- The core of a 34 mm disc turbine that stirs broth in a bioreactor. It carries six upright blades and can be reset in height on its shaft.
- Datum: the blades' mid-height.
- Blades: 1 mm sheet of 316L, 7 mm high, from 8.5 to 17 mm radius. Each has a central notch, 1.8 mm high and open inward, that ends at 12.5 mm radius.
- Shaft: 5.57 mm, with a flat 0.5 mm deep. In the normal setting the flat runs from -4 to +20 mm. The turbine moves 12 mm down and 8 mm up from there, and must hold anywhere between.
- At the highest setting the shaft starts to thicken at +18 mm.
- Torque: 20 mN m at 1,400 rpm, 0.2 N m if jammed.
- 300 a year; broth, and steam at 121 °C.

Hub and disc are turned as one piece from 316L bar, so only the blades need welding, to their own metal. The disc is 25 mm across: its rim meets the end of every notch and so sets all blade tips at the same radius. At 1.5 mm thick it slips into the 1.8 mm notches.

The hub is 15 mm across, which leaves 1 mm to the blades' inner ends. It stands only above the disc and ends at 16 mm, below the shaft's thicker part even at the highest setting.

The set screw's height follows from the travel. Only the band from 8 to 12 mm faces the flat in every setting, and an M4 screw at 10 mm just fills it. There it is also above the blades' tops at 3.5 mm, so a key reaches it freely. The wall gives it 4.7 mm of thread.

The 5.6 mm bore is 16.75 mm long. With 0.03 mm of play, the tips can tilt by only 0.03 / 16.75 x 17 = 0.03 mm.

The part in CadQuery (millimetres):

```python
"""Turbine hub."""

import cadquery as cq

HUB_BORE = 5.6  # 0.03 mm of play on the 5.57 mm shaft
DISC_D = 25
DISC_T = 1.5
TURBINE_SCREW_Z = 10
HUB_D = 15
HUB_TOP = 16
HUB_CHAMFER = 0.6

hub = (
    cq.Workplane("XY", origin=(0, 0, -DISC_T / 2))
    .circle(DISC_D / 2)
    .extrude(DISC_T)
    .faces(">Z")
    .workplane()
    .circle(HUB_D / 2)
    .extrude(HUB_TOP - DISC_T / 2)
    .faces(">Z")
    .edges()
    .chamfer(HUB_CHAMFER)
    .faces(">Z")
    .workplane()
    .hole(HUB_BORE)
)

screw_hole = cq.Workplane("YZ", origin=(0, 0, TURBINE_SCREW_Z)).circle(2).extrude(DISC_D)

result = hub.cut(screw_hole)
```
